Leads leave a drone's motor controller downward through a round spout in its floor, and this part must keep spray, dust and hose water out of the case there. The spout is 8 mm deep and widens from 21.8 mm near its lower end to 22.1 mm at the floor's upper face. From its centre, two 16 mm² silicone power leads pass 5 mm to either side, a thin three-wire lead 7.5 mm toward one end of the case and a thin four-wire lead 7.5 mm toward the other; two of each drone's four controllers lack the four-wire lead. Both thin leads are twisted single wires with no common jacket, and from this part downward a sleeve covers them. Make 32,000 a year.

Four leads of three sizes have to be sealed in one hole, so a solid plug with a way for each suits better than a gland per lead. EPDM stands weather and fertiliser and is soft enough to push in by hand.

The plug is 6 mm long. It starts at 21 mm diameter to find the spout, then swells to 23.1 and 23.3 mm, about 1.2 mm over the bore, so it is squeezed all round. The power leads get 7.3 mm ways, which leaves 2.7 mm of rubber between them. The thin leads get ways of 2.8 and 3.2 mm. Alone, these two ways wouldn't keep hose water out: the rubber closes round the bundle, but not the gaps between its wires, and water could creep along them into the case. So before the floor is screwed on, the wires are parted, coated with neutral-cure silicone sealant over 10 mm and drawn into the plug, with their sleeve kept below it, and the sealant fills the gaps along all 6 mm of the way. It cures from the way's two ends inward, so these leads are neither pulled nor hosed for two days.

Every plug has all four ways. Where the four-wire lead is absent, a small stopper closes its way, so one compression mould serves every controller.

The model, in build123d:

```python
"""Lead seal. x (along the case) and y from the spout's centre; the floor's upper face is at z = 28."""

from math import acos, radians, sin, tan
from build123d import *

TUBE_D = 50
ESC_FLOOR = 28
ESC_PORT_D = 25
LEAD_Y = 5
SIGNAL_WAY = 7.5
SIDE = Plane((0, 0, 0), (1, 0, 0), (0, -1, 0))      # sketches in x and z


def level(on, height):
    """The sketch plane at that z, or at that y (SIDE)."""
    return on.offset(-height if on is SIDE else height)


def outline(points, radius=0):
    """A face from corners (x, y) or (x, y, radius)."""
    corners, edges = [], []
    for k, p in enumerate(points):
        at, r = Vector(p[:2]), p[2] if len(p) > 2 else radius
        a, b = ((Vector(points[i % len(points)][:2]) - at).normalized() for i in (k - 1, k + 1))
        half = acos(max(-1, a.dot(b))) / 2
        corners.append((at + a * (r / tan(half)), at + (a + b).normalized() * (r / sin(half) - r), at + b * (r / tan(half))) if r else (at,))
    for here, after in zip(corners, corners[1:] + corners[:1]):
        if len(here) == 3:
            edges.append(Edge.make_three_point_arc(*here))
        if (after[0] - here[-1]).length > 1e-6:
            edges.append(Edge.make_line(here[-1], after[0]))
    return Face(Wire(edges))


def boss(at, diameter, start, end, draft=0, on=Plane.XY):
    a, b = (level(on, h).from_local_coords(at) for h in (start, end))
    length, plane = abs(end - start), Plane(a, on.x_dir, b - a)
    if draft:
        return Solid.make_cone(diameter / 2, diameter / 2 - length * tan(radians(draft)), length, plane)
    return Solid.make_cylinder(diameter / 2, length, plane)


def turned(profile, about=Axis.Z):
    """A profile of (radius, z) revolved about z, or of (x, radius) about x."""
    return Solid.revolve((SIDE if about == Axis.Z else Plane.XY) * outline(profile), 360, about)


def cut(*solids):
    add([s for part in solids for s in part.solids()], mode=Mode.SUBTRACT)


def join(*solids):
    add([s for part in solids for s in part.solids()])


SPOUT_BORE, SPOUT_END = ESC_PORT_D - 3.2, TUBE_D / 2 - 5
LEAD_WAYS = {"plus": ((0, LEAD_Y), 7.3), "minus": ((0, -LEAD_Y), 7.3), "bus": ((-SIGNAL_WAY, 0), 2.8), "aux": ((SIGNAL_WAY, 0), 3.2)}      # in bus and aux, sealant fills the gaps between the wires

r = SPOUT_BORE / 2
with BuildPart() as part:
    join(turned([(0, SPOUT_END + 2), (r - 0.4, SPOUT_END + 2), (r + 0.65, SPOUT_END + 3.5), (r + 0.75, ESC_FLOOR), (0, ESC_FLOOR)]))
    cut(*[boss(at, d, SPOUT_END, ESC_FLOOR) for at, d in LEAD_WAYS.values()])

result = part.part
```
